Wanted: a bracket that shows a vehicle's marking plate to the rear, 12 a year.

It bolts under the tail, to a flat underside that slopes down towards the front at 28° from level. Two M12 weld nuts sit there, 225 mm apart across the vehicle; call the inner one the datum. The underside's rear edge is 77 mm up the slope from the nuts. Its outboard edge is 60 mm beyond the outer nut; past that, the body's skin lies 10 mm higher.

The marking plate is 480 x 90 mm and must hang upright, centred 200 mm outboard of the datum. Its two M10 fixings are 415 mm apart, 30 mm above its lower edge. Branches may push on the lower edge with 500 N. A bent bracket should be easy to straighten or replace.

A single fold does the job. One leg lies on the sloping underside and the other hangs upright, so the sheet is bent by 62°.

It is 490 mm wide and the upright leg is 98 mm high, which frames the marking plate with a few millimetres to spare. The bolted leg is 102 mm long, reaching about 50 mm either side of the nuts, and ends 25 mm short of the underside's edge.

The bolt holes are off-centre, 200 mm inboard and 25 mm outboard of the middle, because the nuts are. The outboard end therefore reaches 220 mm past its bolt, and its last 160 mm have no underside to lie on.

3 mm S235 is laser cut and folded. A 500 N push at the lower edge, spread over the bend, gives 500 x 95 / (490 x 3² / 6) = 65 MPa. A single branch at the free lower corner is worse: it bends the sheet across a slanting line twice as long as its distance from the corner, which gives 500 / (2 x 3² / 6) = 167 MPa, still under the steel's 235 MPa. A harder knock at the free end bends the sheet, which can be hammered straight.

The part in CadQuery (millimetres):

```python
"""Plate carrier, drawn in its place on the vehicle: x is outboard (to the right), y forward, z up, from the ground under the rear axle.
The datum nut's axis meets the underside at (415, -1492.5, 1138.6)."""

import math
import cadquery as cq

SKIN = 5
TAIL_Y = -1680
TAIL_Z = 1245
SLOPE = 28
BELLY_T = 8
BELLY_GAP = 2
CARRIER_X, CARRIER_W, CARRIER_DROP, CARRIER_T, CARRIER_RUN = 615, 490, 98, 3, (160, 262)
CARRIER_BOLTS_X, CARRIER_BOLTS_AT, CARRIER_HOLES = (415, 640), 212, 415
CLEAR = {3: 3.4, 5: 5.5, 6: 6.6, 8: 9, 10: 11, 12: 13.5, 14: 15.5, 16: 17.5, 20: 22, 24: 26}  # ISO 273 clearance holes


def sin(angle):
    return math.sin(math.radians(angle))


def cos(angle):
    return math.cos(math.radians(angle))


def tan(angle):
    return math.tan(math.radians(angle))


SLOPE_PLANE = cq.Plane((0, TAIL_Y + SKIN, TAIL_Z + 2), (1, 0, 0), (0, sin(SLOPE), cos(SLOPE)))  # the body's skin; y runs down it, and the underside that the bracket bolts to is 10 mm below


def on_slope(run, lift=0):
    """(y, z) of a point so far down the slope and so far above it."""
    point = SLOPE_PLANE.toWorldCoords((0, run, lift))
    return point.y, point.z


BELLY_UNDER = -BELLY_GAP - BELLY_T

top, knee = on_slope(CARRIER_RUN[0], BELLY_UNDER), on_slope(CARRIER_RUN[1], BELLY_UNDER)
inner_top = on_slope(CARRIER_RUN[0], BELLY_UNDER - CARRIER_T)
inner_knee = (knee[0] - CARRIER_T, knee[1] - CARRIER_T * tan((90 - SLOPE) / 2))
foot = knee[1] - CARRIER_DROP

carrier = (
    cq.Workplane("YZ", origin=(CARRIER_X, 0, 0))
    .polyline([(knee[0], foot), knee, top, inner_top, inner_knee, (inner_knee[0], foot)])
    .close()
    .extrude(CARRIER_W / 2, both=True)
    .edges(cq.selectors.NearestToPointSelector((CARRIER_X, *knee)))
    .fillet(2 * CARRIER_T)
    .edges(cq.selectors.NearestToPointSelector((CARRIER_X, *inner_knee)))
    .fillet(CARRIER_T)
)

bolt_holes = (
    cq.Workplane(SLOPE_PLANE)
    .workplane(offset=BELLY_UNDER)
    .pushPoints([(x, CARRIER_BOLTS_AT) for x in CARRIER_BOLTS_X])
    .circle(CLEAR[12] / 2)
    .extrude(-CARRIER_T)
)
plate_holes = (
    cq.Workplane("XZ", origin=(CARRIER_X, knee[0], foot + 32))
    .pushPoints([(s * CARRIER_HOLES / 2, 0) for s in (-1, 1)])
    .circle(12 / 2)
    .extrude(CARRIER_T)
)

result = carrier.cut(bolt_holes).cut(plate_holes)
```
